Inside a gripper, a rod moving forward must push a jaw sideways by the same distance. This part turns the motion through a right angle. Datum: its pivot, a hardened 4 mm pin.
- Rod: axis 15 mm to one side. Its groove is 4.1 mm wide, between a neck of 1.8 mm radius at the middle and a rim of 3.97 mm radius. It moves 2.5 mm each way from level with the pivot.
- Jaw: a notch 4.1 mm wide, with parallel sides from 11 to 12.8 mm ahead of the pivot and a rounded end at 14.4 mm, flaring 26° a side toward the pivot. It moves 2.5 mm each way from straight ahead.
- Room: a slot 5.2 mm wide, with its floor 4.1 mm behind the pivot, and 4.8 mm within 9 mm of the rod's axis.
- Load: up to 196 N at each contact, sliding, greased once.
- 800 a year, for right and left sides.

Equal travel calls for equal arms. At 12 mm both tips stay in reach: one on the groove's flanks, the other in the parallel part of the notch. The swing is asin(2.5/12) = 12° each way.

The tips are round, 4 mm across, so they roll and slide without jamming. Line contact is shortest on the round rod, about 4.5 mm, and presses with 0.418 × √(196 × 206,000 / (4.5 × 2)) ≈ 885 MPa, which asks for a hard surface. So 16MnCr5 is milled from flat bar and case-hardened, and the bore is ground to 4.03 mm. Bending in the arms stays near 60 MPa.

The rod's arm is cut flat at 12.6 mm and so clears the neck through the swing. Both arms narrow to 3.1 mm behind the tip, where the notch's flare needs room. The hub's 4 mm radius fits above the slot's floor.

The shape is symmetrical through its 5 mm thickness, so one part turned over serves both sides.

The part in CadQuery (millimetres):

```python
"""Lever."""

import math
import cadquery as cq

LEAD_IN = 0.3
SLIP = 0.03  # the ground bore's oversize, to turn on its pin
PIN_D = 4
LEVER_ARM, LEVER_T, LEVER_HUB_R = 12, 5, 4
LEVER_TIP_R, LEVER_NECK, LEVER_NOSE = 2, 2.8, 0.6
LEVER_NECK_R, LEVER_CROTCH_R = 1.6, 3


def lever_blank():
    """About the pivot, at mid stroke: the rod's arm along -x, the jaw's along +y."""
    neck = LEVER_ARM - math.sqrt(LEVER_TIP_R**2 - (LEVER_NECK / 2) ** 2)
    turn = math.atan2(LEVER_NECK / 2, neck) + math.acos(LEVER_HUB_R / math.hypot(neck, LEVER_NECK / 2))
    root = (LEVER_HUB_R * math.cos(turn), LEVER_HUB_R * math.sin(turn))
    crotch = LEVER_HUB_R / math.cos(turn - math.pi / 4) * math.sqrt(0.5)
    hub = LEVER_HUB_R * math.sqrt(0.5)
    blank = (
        cq.Workplane("XY", origin=(0, 0, -LEVER_T / 2))
        .moveTo(root[1], root[0])
        .lineTo(LEVER_NECK / 2, neck)
        .threePointArc((0, LEVER_ARM + LEVER_TIP_R), (-LEVER_NECK / 2, neck))
        .lineTo(-crotch, crotch)
        .lineTo(-neck, LEVER_NECK / 2)
        .threePointArc((-LEVER_ARM - LEVER_TIP_R, 0), (-neck, -LEVER_NECK / 2))
        .lineTo(-root[0], -root[1])
        .threePointArc((hub, -hub), (root[1], root[0]))
        .close()
        .extrude(LEVER_T)
    )
    # the necks are the only upright edges far from the pivot
    blank = (
        blank.edges("|Z")
        .filter(lambda e: math.hypot(e.Center().x, e.Center().y) > 2 * LEVER_HUB_R)
        .fillet(LEVER_NECK_R)
    )
    blank = (
        blank.edges("|Z")
        .edges(cq.selectors.NearestToPointSelector((-crotch, crotch, 0)))
        .fillet(LEVER_CROTCH_R)
    )
    nose = cq.Workplane("XY").box(LEVER_ARM, LEVER_ARM, 2 * LEVER_T)
    return blank.cut(nose.translate((-LEVER_ARM - LEVER_NOSE - LEVER_ARM / 2, 0, 0)))


lever = (
    lever_blank()
    .faces(">Z")
    .workplane(origin=(0, 0, 0))
    .cskHole(PIN_D + SLIP, PIN_D + 2 * LEAD_IN, 90)
    .faces("<Z")
    .workplane(origin=(0, 0, 0))
    .cskHole(PIN_D + SLIP, PIN_D + 2 * LEAD_IN, 90)
)

result = lever
```
